Fingers of 12 mm must not reach the blades from the cabinet side of a 120 mm fan, and the fan's terminal needs a seat. Both jobs fall to this piece.

Datum: the fan's axis and rear face. The fan is 119 mm square, 38 mm deep and flat on top, with a 114 mm bore, a 50 mm motor plate in the middle and 4.4 mm holes on a 105 mm square for M4 screws. The terminal is 24 mm wide. Its underside lies 62.75 mm above the axis and its front end 25.5 mm ahead of the rear face. Below it has two half-dovetail rails, 22 mm long and 2 mm high, 3.3 to 5 mm from its middle, with the outer flanks widening to 6 mm. It slides on from the front and must lock without tools. Wires pull it rearward with 50 N; levers press it down with 25 N. V-0.

A flat grille with a shelf on its upper edge covers both jobs in one ABS V0 injection moulding. The plate is 120 mm square and 2.5 mm thick. Rings 8 mm apart, with 2 mm bars, leave 6 mm gaps; twelve spokes carry them. The 40 mm hub lies behind the motor plate, where no air passes anyway.

The shelf is 25 mm wide and 3 mm thick. Two slots take the terminal's rails, and their closed rear ends take the wires' pull. The slots go right through the shelf, which frees a tongue between them. Its tooth, 0.8 mm high, snaps up in front of the terminal. Over about 22 mm the tongue strains by only 1.5 x 2.5 x 0.8 / 22² = 0.6%.

The shelf passes 0.5 to 0.7 mm above the fan, so a hard push on the levers comes to rest on the casing. A shallow run-up along the tongue lets the tooth draw straight from the tool.

CAD program (CadQuery, mm):

```python
"""Guard. Z = 0 is its outer face."""

from math import radians, tan
import cadquery as cq

PLAY = 0.15
BREAK = 0.4
DRAFT = 1
RIB_DRAFT = 0.5
REAR_Z = -20
FAN_DEPTH = 38
BORE_D = 114
SCREW_PITCH = 105
SCREW_HOLE = 4.4
GUARD, GUARD_R, GUARD_T = 120, 7.5, 2.5
SHELF_W, SHELF_L, SHELF_T, RAMP_H, RAMP_L = 25, 24, 3, 2, 4
TOOTH_H, TOOTH_L = 0.8, 2
GUARD_HUB, GUARD_RINGS, GUARD_BAR, SPOKES = 40, (26.5, 34.5, 42.5, 50.5), 2, 12
GUARD_Z = REAR_Z - FAN_DEPTH - GUARD_T
BLOCK_X = -43.5
BLOCK_L = 22
RAIL_Y, RAIL_W, RAIL_H, RAIL_FLARE = 3.3, 1.7, 2, 0.5
TOOTH_Z = BLOCK_X + BLOCK_L / 2 - GUARD_Z + PLAY
SHELF_Y = GUARD / 2 + SHELF_T - TOOTH_Z * tan(radians(RIB_DRAFT))


def slab(width, height, radius, z_from, z_to, taper=0):
    """A rounded block about Z that narrows on its way from z_from to z_to."""
    section = cq.Sketch().rect(width, height)
    if radius:
        section = section.vertices().fillet(radius)
    return cq.Workplane(origin=(0, 0, z_from)).placeSketch(section).extrude(z_to - z_from, taper=taper)


def rings(radii, width, z_from, z_to):
    """Drafted ring ribs about Z."""
    foot = width / 2
    crest = foot - (z_to - z_from) * tan(radians(DRAFT))
    ribs = cq.Workplane("XZ")
    for radius in radii:
        ribs = ribs.polyline(
            [(radius - foot, z_from), (radius + foot, z_from), (radius + crest, z_to), (radius - crest, z_to)]
        ).close()
    return ribs.revolve(360, (0, 0, 0), (0, 1, 0))


def rails(grow=0, over=0):
    """The right one of the two half dovetails under the terminal, seen from its end."""
    inner, outer, depth = RAIL_Y - grow, RAIL_Y + RAIL_W + grow, RAIL_H + over
    return [(inner, over), (inner, -depth), (outer + RAIL_FLARE * depth, -depth), (outer - RAIL_FLARE * over, over)]


def tooth_way():
    """A shallow run-up along the tongue, through which the tooth draws straight."""
    return (
        cq.Workplane("YZ")
        .polyline([(SHELF_Y - 2 * PLAY, 0), (SHELF_Y + SHELF_T, 0), (SHELF_Y + SHELF_T, TOOTH_Z), (SHELF_Y, TOOTH_Z)])
        .close()
        .extrude(RAIL_Y, both=True)
    )


guard = slab(GUARD, GUARD, GUARD_R, 0, GUARD_T, DRAFT)
guard = guard.cut(cq.Workplane(obj=cq.Solid.makeCone(BORE_D / 2, (BORE_D + PLAY) / 2, GUARD_T)))

# rings, spokes and hub
guard = guard.union(rings(GUARD_RINGS, GUARD_BAR, 0, GUARD_T))
spoke = slab(BORE_D + GUARD_BAR, GUARD_BAR, 0, 0, GUARD_T, DRAFT)
for i in range(SPOKES // 2):
    guard = guard.union(spoke.rotate((0, 0, 0), (0, 0, 1), i * 360 / SPOKES))
guard = guard.union(cq.Workplane(obj=cq.Solid.makeCone(GUARD_HUB / 2, (GUARD_HUB - PLAY) / 2, GUARD_T)))

screw_holes = cq.Workplane().rarray(SCREW_PITCH, SCREW_PITCH, 2, 2).circle(SCREW_HOLE / 2).extrude(GUARD_T)
guard = guard.cut(screw_holes)

# the shelf's root
guard = guard.union(slab(SHELF_W, SHELF_T, 0, 0, GUARD_T, RIB_DRAFT).translate((0, GUARD / 2, 0)))

# shelf, and the tongue that locks the terminal on it
shelf_at = (0, (GUARD + SHELF_T) / 2, 0)
guard = guard.union(slab(SHELF_W, SHELF_T, 0, 0, SHELF_L, RIB_DRAFT).translate(shelf_at))
guard = guard.union(slab(2 * RAIL_Y, SHELF_T, 0, 0, TOOTH_Z + TOOTH_L, RIB_DRAFT).translate(shelf_at))

ramp = (
    cq.Workplane("YZ", origin=(0, GUARD / 2 + SHELF_T, 0))
    .polyline([(-RAMP_H, 0), (0, 0), (0, RAMP_L)])
    .close()
    .extrude(SHELF_W, both=True)
)
guard = guard.cut(ramp).cut(tooth_way())

# slots for the terminal's rails
slots = (
    cq.Workplane("XY", origin=(0, SHELF_Y, TOOTH_Z))
    .polyline(rails(PLAY, SHELF_T / 2))
    .close()
    .extrude(-BLOCK_L - 2 * PLAY, taper=RIB_DRAFT)
    .mirror("YZ", union=True)
)
guard = guard.cut(slots)

tooth = (
    cq.Workplane("YZ", origin=(0, SHELF_Y, TOOTH_Z))
    .polyline([(-TOOTH_H, 0), (TOOTH_H, 0), (TOOTH_H, BREAK), (-PLAY, TOOTH_L), (-TOOTH_H, TOOTH_L)])
    .close()
    .extrude(RAIL_Y - BREAK, both=True)
)
guard = guard.union(tooth)

result = guard
```
